We need a spacer that holds open the vertical air ducts in a transformer's coils. Each duct is 10 mm deep, between layers of wound strip or insulating paper, and the windings are 300 mm high.

With the spacer's own middle as datum:
- The next layer is wound over it under tension, and a short circuit squeezes it further.
- In some ducts a sleeved lead passes 7.5 mm to one side of its centre line.
- Beyond each end of the windings, sleeved conductors cross from 9.5 mm outward.
- It must insulate, take varnish and keep its stiffness at 220 °C.
- It should block as little air as it can.

Each transformer uses 40, so plan for 48,000 a year.

At 48,000 a year the part should need one cut and nothing else. A pultruded glass-polyester section, sawn to length, does that. Its fibres run along the stick, and a high-temperature grade suits the 220 °C.

The section is a dog-bone 10 mm deep, the full depth of the duct. Its two heads are 8 mm wide, to spread the winding's pressure over strip and paper. Between them the waist narrows to 5 mm, which gives 3 mm of width back to the air. Flanks at 45° lead the load from head to waist. With 4 mm either side of its centre line, the stick stays 3.5 mm from the nearest lead.

At 316 mm long it supports every turn, including the end ones, and stands 8 mm past the winding at each end. That keeps it 1.5 mm short of the crossing conductors.

The part in build123d (millimetres):

```python
"""Duct stick."""

from build123d import *

WINDING_H = 300
MARGIN = 8  # tube, paper, barrier and sticks stand past the windings
TUBE_H = WINDING_H + 2 * MARGIN
DUCT = 10
STICK_W, STICK_WAIST, STICK_HEAD = 8, 5, 2  # dog-bone section


def dog_bone():
    flank = (STICK_W - STICK_WAIST) / 2
    quarter = [(STICK_WAIST / 2, DUCT / 2 - STICK_HEAD - flank), (STICK_W / 2, DUCT / 2 - STICK_HEAD), (STICK_W / 2, DUCT / 2)]
    half = [(x, -y) for x, y in reversed(quarter)] + quarter
    return half + [(-x, -y) for x, y in half]


with BuildPart() as stick:
    with BuildSketch():
        Polygon(dog_bone(), align=None)
    extrude(amount=TUBE_H / 2, both=True)

result = stick.part
```
